This carriage holds a sliding beam and its belt drive, 250 a year. From the middle of its two ball blocks, at their top face: the blocks, 60 mm wide, sit at X ±118, each with M8 threads 60 x 40 apart, greased at (±124, 0); the machine bolts on above with M8 at X ±60, ±100, ±140 and Y ±50, with 12 mm sleeves at ±140; the drive housing hangs at Z 5 by M8 at (±80, 166) and (±132, 76), with a 100 x 9 mm collar at Y 120, a dowel at (120, 120) and 35 mm axle tips at (±80, 100); on the collar's axis the gearbox has a 95 x 3 mm spigot and M8 on 115 mm. A 79 mm cover strip passes 17 mm above the blocks and returns to Z 0 within X ±220, under 2,500 N of thrust and 814 N m of tilt. The beam's top is at Z 0 too, and its channel for rail and blocks is 67.6 mm wide in the uppermost 5 mm. At each end a strip ramp is held by two M6 at X ±160, Y ±8, Z 10, and its nose meets the beam's buffers at Z -14 with up to 8,000 N; an end cap is held by two M4 at X ±220, Y ±50, Z 20. A cover, 83.4 mm wide and 1.5 thick, slides in above the strip at Z 28. Sealing air for the channel comes in by an M5 port at X -13, Z 9 on the -Y side, and brackets bolt on with M6 at (±163, 91) and (±163, 111).

Guide and drive must keep their places under thrust, so carriage and head plate are one piece, milled from 6061-T6 plate. At 250 a year a casting pattern would be paid for and the working faces still milled.

The blocks sit between two shoulders 60.1 mm apart. They lie against the one at -Y, and the other only pilots them. The web above them is 16 mm high, 1 mm under the strip, and its M8 heads are sunk 8.5 mm to stay below it. A window at each end, 60 mm long and 80 wide, lets the strip come down.

The head plate is 15 mm thick and reaches Y 190. From above it has a 95 mm recess, 3.5 deep for the 3 mm spigot; from below, a 100 mm bore, 9.5 deep for the 9 mm collar. The dowel sits in a slot along X, so it only stops the housing from turning. Drillings from the -Y side bring grease to the blocks.

The model, in build123d:

```python
"""Carriage. Carriage and head plate in one; z = 0 lies on the ball blocks."""

import math
from build123d import *

PROFILE_H = 118
PITCH = {4: 0.7, 5: 0.8, 6: 1.0, 8: 1.25, 10: 1.5}
TAP_DRILL = {4: 3.3, 5: 4.2, 6: 5.0, 8: 6.8, 10: 8.5}
CLEARANCE = {4: 4.5, 5: 5.5, 6: 6.6, 8: 9.0, 10: 11.0}
COUNTERBORE = {4: 8.0, 6: 11.0, 8: 14.0, 10: 17.0}
DRILL_POINT, RUN_OUT = 140, 3  # degrees; pitches drilled beyond a blind thread
SEAT_LEAD, LEAD_IN, EDGE = 1, 0.5, 0.4
BLOCK_W = 60
BLOCK_X = 118
BLOCK_HOLES = (60, 40)
SHOULDER_T, SHOULDER_H, SHOULDER_PLAY = 3, 4, 0.1  # the blocks lie against the shoulder at -Y; the other one pilots them
PULLEY_Y, IDLER_X, IDLER_Y = 120, 80, 100
SHAFT_D = 60
MAIN_BEARING = (SHAFT_D, 95, 18, 71, 84)  # 6012: bore, outside, width, inner and outer ring's shoulders
OPENING_D = 36
DOWEL_D = 6
DOWEL_HOLE = 9
DOWEL_SLOT = 9  # length over the slot's round ends; it points at the collar's axis
CARRIAGE_L, CARRIAGE_W, CARRIAGE_H, CARRIAGE_GAP, CARRIAGE_EDGE = 440, 115, 31, 1.5, 1.2
WAY_W = 80
WEB_L, WEB_H, WEB_R, WEB_SINK = 320, 16, 6.5, 8.5
COVER_Z = 28
GROOVE_W, GROOVE_H = 84, 1.8
HEAD_PLATE_L, HEAD_PLATE_Z, HEAD_PLATE_T, HEAD_REACH, HEAD_ARC, HEAD_CORNER = 356, 5, 15, 190, 400, 3
HEAD_ROOT_R = 8.5  # where the head plate leaves the carriage
HEAD_PLATE_TOP = HEAD_PLATE_Z + HEAD_PLATE_T
MOUNT_Y, MOUNT_XS, SLEEVE_X, SLEEVE_SEAT, MOUNT_THREAD = 50, (60, 100), 140, (12, 3), 18  # seats for 12 mm centring sleeves
MOTOR_PCD, RECESS_DEPTH, LIP_D, BEARING_SUNK, BEARING_PLAY = 115, 3.5, 89, 6, 0.5  # gearbox face to IEC 60072-1, size 115: spigot 95 x 3, four M8
HEAD_SCREWS = [(s * x, y) for s in (-1, 1) for x, y in ((80, 166), (132, 76))]
HEAD_SINK = 9
COLLAR_D = 100
HEAD_DOWEL = (120, PULLEY_Y)  # the collar centres the drive housing, and this dowel in its slot clocks it
BRACKET_HOLES = [(s * 163, y) for s in (-1, 1) for y in (91, 111)]
NIPPLE_X, NIPPLE_Z, PORT_X, PORT_THREAD = 124, 9, -13, 8
GREASE_D = 3
GREASE_PAST = 2
RING_SEAT = (8.2, 1.2)
AIR_Y = -20  # where sealing air enters the guide channel
CAP_SCREW_Y = 50
CAP_SCREW_Z = 20
CAP_THREAD = 13
RAMP_SCREW_Y = 8
RAMP_SCREW_Z = 10
RAMP_THREAD = 16
BEARING_TOP = PROFILE_H + HEAD_PLATE_TOP - BEARING_SUNK
ON_FLOOR = (Align.CENTER, Align.CENTER, Align.MIN)


def drill_depth(size, thread):
    return thread + RUN_OUT * PITCH[size]


def point_length(d):
    return d / 2 / math.tan(math.radians(DRILL_POINT / 2))


class Bore(BasePartObject):
    """A stepped hole down from the workplane: steps (diameter, depth), a chamfer at the mouth, and perhaps the drill's point."""

    def __init__(self, *steps, lead=EDGE, point=False):
        side, top = [(0, 0), (steps[0][0] / 2 + lead, 0)] if lead else [(0, 0)], lead
        for d, depth in steps:
            side += [(d / 2, -top), (d / 2, -depth)]
            top = depth
        side.append((0, -top - point * point_length(steps[-1][0])))
        section = Face(Wire.make_polygon([(r, 0, z) for r, z in side]))
        super().__init__(Solid.revolve(section, 360, Axis.Z), mode=Mode.SUBTRACT)


class Tapped(Bore):
    """A metric thread, blind unless through; seat is a centring bore (diameter, depth) at its mouth."""

    def __init__(self, size, thread, through=False, seat=None, lead=EDGE):
        steps = [seat] * bool(seat) + [(size, thread)] + [(TAP_DRILL[size], drill_depth(size, thread))] * (not through)
        super().__init__(*steps, lead=lead, point=not through)


class Counterbored(Bore):
    """Room for an ISO 4762 screw."""

    def __init__(self, size, sink, depth, lead=EDGE):
        super().__init__((COUNTERBORE[size], sink), (CLEARANCE[size], depth), lead=lead)


def facing(direction, points):
    """Workplanes at the points, whose normal is the direction."""
    return Locations(*[Plane(point, z_dir=direction).location for point in points])


def grid(across, up, centre=(0, 0)):
    return [(centre[0] + i * across / 2, centre[1] + k * up / 2) for i, k in ((-1, -1), (1, -1), (1, 1), (-1, 1))]


NY = (0, -1, 0)
NZ = (0, 0, -1)


def head_outline(length, front):
    """Plan of head plate and housing: straight front and ends, and one curve behind."""
    with BuildSketch(mode=Mode.PRIVATE) as plan:
        with Locations((0, HEAD_REACH - HEAD_ARC)):
            Circle(HEAD_ARC)
        with Locations((0, front)):
            Rectangle(length, HEAD_REACH, align=(Align.CENTER, Align.MIN), mode=Mode.INTERSECT)
        fillet(plan.vertices().group_by(Axis.Y)[-1], HEAD_CORNER)
    return plan.sketch


BLOCK_SCREWS = [hole for s in (-1, 1) for hole in grid(*BLOCK_HOLES, (s * BLOCK_X, 0))]
MOUNT_HOLES = [hole for x in MOUNT_XS for hole in grid(2 * x, 2 * MOUNT_Y)]
SLEEVE_HOLES = grid(2 * SLEEVE_X, 2 * MOUNT_Y)
MOTOR_HOLES = grid(MOTOR_PCD / math.sqrt(2), MOTOR_PCD / math.sqrt(2), (0, PULLEY_Y))
IDLERS = [(s * IDLER_X, IDLER_Y) for s in (-1, 1)]
SEAT_TOP = BEARING_TOP + BEARING_PLAY - PROFILE_H


def carriage_plan():
    with BuildSketch(mode=Mode.PRIVATE) as plan:
        Rectangle(CARRIAGE_L, CARRIAGE_W)
        add(head_outline(HEAD_PLATE_L, 0))
        fillet([plan.vertices().sort_by_distance((s * HEAD_PLATE_L / 2, CARRIAGE_W / 2, 0))[0] for s in (-1, 1)], HEAD_ROOT_R)
    return plan.sketch


SEAT_SIDES = (-BLOCK_W / 2, BLOCK_W / 2 + SHOULDER_PLAY)

with BuildPart() as carriage:
    with Locations((0, 0, CARRIAGE_GAP)):
        Box(CARRIAGE_L, CARRIAGE_W, CARRIAGE_H - CARRIAGE_GAP, align=ON_FLOOR)
    chamfer(carriage.edges().filter_by(Axis.X).group_by(Axis.Z)[-1], CARRIAGE_EDGE)
    with BuildSketch(Plane.XY.offset(HEAD_PLATE_Z)):
        add(carriage_plan())
    extrude(amount=HEAD_PLATE_T)

    # the ball blocks' seat, between two shoulders
    with Locations((0, 0, -SHOULDER_H)):
        Box(WEB_L, BLOCK_W + 2 * SHOULDER_T, SHOULDER_H + CARRIAGE_GAP, align=ON_FLOOR)
    with Locations((0, SEAT_SIDES[0], 0)):
        Box(WEB_L, BLOCK_W + SHOULDER_PLAY, SHOULDER_H, align=(Align.CENTER, Align.MIN, Align.MAX), mode=Mode.SUBTRACT)
    chamfer(carriage.edges().filter_by(Axis.X).group_by(Axis.Z)[0].sort_by(Axis.Y)[1:3], LEAD_IN)

    # the strip's way: over the web, down through a window at each end, and under the cover's grooves
    with Locations((0, 0, WEB_H)):
        Box(CARRIAGE_L, WAY_W, CARRIAGE_H, align=ON_FLOOR, mode=Mode.SUBTRACT)
    with BuildSketch():
        with GridLocations(CARRIAGE_L, 0, 2, 1):
            RectangleRounded(CARRIAGE_L - WEB_L, WAY_W, WEB_R)
    extrude(amount=WEB_H, mode=Mode.SUBTRACT)
    with Locations((0, 0, COVER_Z)):
        Box(CARRIAGE_L, GROOVE_W, GROOVE_H, align=ON_FLOOR, mode=Mode.SUBTRACT)

    # ball blocks and the machine's mounting face
    with Locations(*[(x, y, WEB_H) for x, y in BLOCK_SCREWS]):
        Counterbored(8, WEB_SINK, WEB_H)
    with Locations(*[(x, y, CARRIAGE_H) for x, y in MOUNT_HOLES]):
        Tapped(8, MOUNT_THREAD, lead=LEAD_IN)
    with Locations(*[(x, y, CARRIAGE_H) for x, y in SLEEVE_HOLES]):
        Tapped(8, MOUNT_THREAD, seat=SLEEVE_SEAT)

    # drive face
    with Locations((0, PULLEY_Y, HEAD_PLATE_TOP)):
        Bore((MAIN_BEARING[1], RECESS_DEPTH), (LIP_D, HEAD_PLATE_T), lead=LEAD_IN)
    with facing(NZ, [(0, PULLEY_Y, HEAD_PLATE_Z)]):
        Bore((COLLAR_D, SEAT_TOP - HEAD_PLATE_Z), lead=LEAD_IN)
    with BuildSketch(Plane.XY.offset(HEAD_PLATE_Z)):
        with Locations(HEAD_DOWEL):
            SlotOverall(DOWEL_SLOT, DOWEL_D)
    extrude(amount=DOWEL_HOLE, mode=Mode.SUBTRACT)
    chamfer(carriage.edges(Select.LAST).filter_by(Plane.XY).group_by(Axis.Z)[0], EDGE)
    with Locations(*[(x, y, HEAD_PLATE_TOP) for x, y in IDLERS]):
        Bore((OPENING_D, HEAD_PLATE_T))
    with facing(NZ, [(x, y, HEAD_PLATE_Z) for x, y in IDLERS]):
        Bore((OPENING_D, 1), lead=LEAD_IN)
    with Locations(*[(x, y, HEAD_PLATE_TOP) for x, y in HEAD_SCREWS]):
        Counterbored(8, HEAD_SINK, HEAD_PLATE_T, lead=SEAT_LEAD)
    with Locations(*[(x, y, HEAD_PLATE_TOP) for x, y in MOTOR_HOLES]):
        Tapped(8, HEAD_PLATE_T, through=True)
    with Locations(*[(x, y, HEAD_PLATE_TOP) for x, y in BRACKET_HOLES]):
        Tapped(6, HEAD_PLATE_T, through=True)

    with facing(NY, [(s * NIPPLE_X, -CARRIAGE_W / 2, NIPPLE_Z) for s in (-1, 1)]):
        Bore((6, PORT_THREAD), (TAP_DRILL[6], CARRIAGE_W / 2 + GREASE_PAST), point=True)
    with facing(NZ, [(s * NIPPLE_X, 0, 0) for s in (-1, 1)]):
        Bore(RING_SEAT, (GREASE_D, NIPPLE_Z), lead=0)
    with facing(NY, [(PORT_X, -CARRIAGE_W / 2, NIPPLE_Z)]):
        Bore((5, PORT_THREAD), (TAP_DRILL[5], CARRIAGE_W / 2 + AIR_Y + GREASE_PAST), point=True)
    with facing(NZ, [(PORT_X, AIR_Y, 0)]):
        Bore((GREASE_D, NIPPLE_Z), lead=0)
    with Locations((PORT_X, MOUNT_Y, CARRIAGE_H)):
        Tapped(6, PORT_THREAD)

    # end caps and ramps
    for end in (-1, 1):
        with facing((end, 0, 0), [(end * CARRIAGE_L / 2, s * CAP_SCREW_Y, CAP_SCREW_Z) for s in (-1, 1)]):
            Tapped(4, CAP_THREAD)
        with facing((end, 0, 0), [(end * WEB_L / 2, s * RAMP_SCREW_Y, RAMP_SCREW_Z) for s in (-1, 1)]):
            Tapped(6, RAMP_THREAD)

result = carriage.part
```
